- Covers a rack of capped tubes, which must stay visible. Datum: bench, rack centre.
- Rests on the rack's step at z 26.2, around a deck 124.1 x 81.8 mm that rises to z 29. The deck has keyways 1.7 wide and 0.8 deep in both long sides at x 57.2, so that the lid goes on one way.
- Cap tops at z 52.5, over 107 x 71 mm.
- A latch at each end swings in about x ±57.4, z 26. Its leaf (x 62.1 to 63.6) and hook are up to 39 wide, the hook's underside at z 50.4, with a bead of 1 mm radius, 16 long, at x 57.45, lowest point z 49.6. The bead must click into place and then lie slack. Each latch holds against 5 N of lift.
- The next rack stands on top: skirt inside 124.76 x 82.48, load 25 N. It must not slide.
- Stay within 127.76 x 85.48 mm and below z 62.
- Service from -196 to 121 C (autoclaved off the rack, with nothing on it), ethanol wipes. 100,000 a year.

A clear cover that is knocked about in the cold calls for PC, injection moulded in a polished tool with an even 1.5 mm wall.

- The ceiling is at z 53.5, 1 mm above the caps, so a tube cannot climb out of a closed rack.
- Each end has a shoulder sunk to z 49.5 for the hook, and an opening 39.6 mm wide for the latch. The opening flares at the rim to find it.
- A rounded ridge, 0.6 mm high, gives the bead 0.5 mm of catch. Behind it the bead has 0.1 mm of air, so bead and ridge are not strained in storage.
- Keys 1.2 mm wide inside the long walls, at one end only, block a reversed lid.
- Four corner ribs, 1 mm high, enter the skirt above with about 0.25 mm of play a side at room temperature. The fit in the cold is to be tested.
- The opening's edges lean 3 degrees, because the mould halves shut on each other there. With no undercuts, the tool needs no slides.
- The central gate is cut off 0.2 mm below the face, so no sharp stub stands proud to catch a glove.

CAD program (CadQuery, mm):

```python
"""Lid."""

import math
import cadquery as cq

WALL, DRAFT, PLAY, ROOT_R = 1.5, 0.5, 0.25, 0.4
SHUT_OFF = 3  # draft where the halves of a mould shut on each other
LENGTH = 127.76
STEP_Z = 26.2
DECK_L, DECK_W = 124.1, 81.8
KEY_X = 57.2
KEY_W = 1.2
KEY_H = 0.8
HEIGHT, TOP_Z, LID_CORNER, EDGE_R = 56, 55, 2.2, 0.5
RIM_LEAD = 0.5  # lead-in inside the rim
LID_L, LID_W = DECK_L + 2 * (WALL + PLAY), DECK_W + 2 * (WALL + PLAY)
SHOULDER_X, SHOULDER_W, SHOULDER_Z = 56.2, 74.6, 49.5
LEDGE_X, GAP_W, GAP_FLARE = 59.8, 39.6, 2.5  # opening that the latch fills
STACK_X, STACK_Y, STACK_L, STACK_W = 58.8, 40.4, 6.6, 1.2
GUIDE_X, GUIDE_L, GUIDE_W = 59, 4.4, 1
DIMPLE_D, DIMPLE_DEPTH, GATE_D, GATE_Z = 5, 0.4, 2, 54.8
BEAD_R, RIDGE_H, RIDGE_L, CATCH = 1, 0.6, 20, 0.5  # latch detent: shut, the bead lies slack behind the ridge
BEAD_X = SHOULDER_X + PLAY + BEAD_R
RIDGE_X = BEAD_X + math.sqrt((2 * BEAD_R) ** 2 - (2 * BEAD_R - CATCH) ** 2)


def level(z):
    return cq.Workplane("XY", origin=(0, 0, z))


def both_ends(part, x):
    return part.translate((-x, 0, 0)).union(part.translate((x, 0, 0)))


def at_keys(part, y):
    return part.translate((KEY_X, -y, 0)).union(part.translate((KEY_X, y, 0)))


def block(length, width, z0, z1, taper=DRAFT, corner=0):
    """A drafted block. Its sizes hold at z0; a positive taper narrows it toward z1."""
    if taper < 0:
        # Extrude from the wide end, so that sharp corners stay sharp
        growth = abs(z1 - z0) * math.tan(math.radians(-taper))
        length, width = length + 2 * growth, width + 2 * growth
        corner = corner + growth if corner else 0
        z0, z1, taper = z1, z0, -taper
    outline = cq.Sketch().rect(length, width)
    if corner:
        outline = outline.vertices().fillet(corner)
    return level(z0).placeSketch(outline).extrude(z1 - z0, taper=taper)


def lid_form(inset):
    """The lid's outside (inset 0) or inside (inset WALL), with its sunk shoulders."""
    form = block(LID_L - 2 * inset, LID_W - 2 * inset, STEP_Z, TOP_Z - inset, corner=LID_CORNER - inset)
    shoulder = block(LENGTH - 2 * (SHOULDER_X - inset), SHOULDER_W + 2 * inset, SHOULDER_Z - inset, HEIGHT, -DRAFT, corner=1 + inset)
    form = form.cut(both_ends(shoulder, LENGTH / 2))
    return form.faces(">Z").edges().fillet(ROOT_R if inset else EDGE_R)


def lid_hollow():
    """The lid's inside, the lead-in round its rim, and the opening in each end, flared to find the latch."""
    lead_in = block(LID_L - 2 * (WALL - RIM_LEAD), LID_W - 2 * (WALL - RIM_LEAD), STEP_Z, STEP_Z + 2 * RIM_LEAD, 30, LID_CORNER - WALL + RIM_LEAD)
    gap = block(LENGTH - 2 * LEDGE_X, GAP_W, SHOULDER_Z, STEP_Z, -SHUT_OFF)
    flare = block(LENGTH - 2 * LEDGE_X + 2 * GAP_FLARE, GAP_W + 2 * GAP_FLARE, STEP_Z, STEP_Z + 2 * GAP_FLARE, 30)
    return (
        lid_form(WALL)
        .union(lead_in)
        .union(both_ends(gap, LENGTH / 2))
        .union(both_ends(flare, LENGTH / 2))
    )


lid = lid_form(0).cut(lid_hollow())

# Keys inside the long walls
key = block(KEY_W, 2 * KEY_H, STEP_Z, TOP_Z - WALL, -DRAFT)
lid = lid.union(at_keys(key, LID_W / 2 - WALL))

# Ribs that enter the skirt of the rack above
ribs = (
    level(TOP_Z)
    .rarray(2 * STACK_X, 2 * STACK_Y, 2, 2)
    .slot2D(STACK_L, STACK_W)
    .extrude(HEIGHT - TOP_Z, taper=5)
)
lid = lid.union(ribs)

# On each shoulder, two guides beside the hook, and the ridge that its bead drops behind
guides = (
    level(SHOULDER_Z)
    .rarray(2 * GUIDE_X, GAP_W + GUIDE_W + 1, 2, 2)
    .rect(GUIDE_L, GUIDE_W)
    .extrude(RIDGE_H)
)
lid = lid.union(guides)
ridge_half = math.sqrt(BEAD_R**2 - (BEAD_R - RIDGE_H) ** 2)
ridge = (
    cq.Workplane("XZ")
    .moveTo(-ridge_half, SHOULDER_Z)
    .threePointArc((0, SHOULDER_Z + RIDGE_H), (ridge_half, SHOULDER_Z))
    .close()
    .extrude(RIDGE_L / 2, both=True)
)
lid = lid.union(both_ends(ridge, RIDGE_X))

# Dimple, and the gate's mark, cut off below the face
lid = lid.cut(level(TOP_Z).circle(DIMPLE_D / 2).extrude(-DIMPLE_DEPTH))
lid = lid.union(level(GATE_Z).circle(GATE_D / 2).extrude(-DIMPLE_DEPTH))

result = lid
```
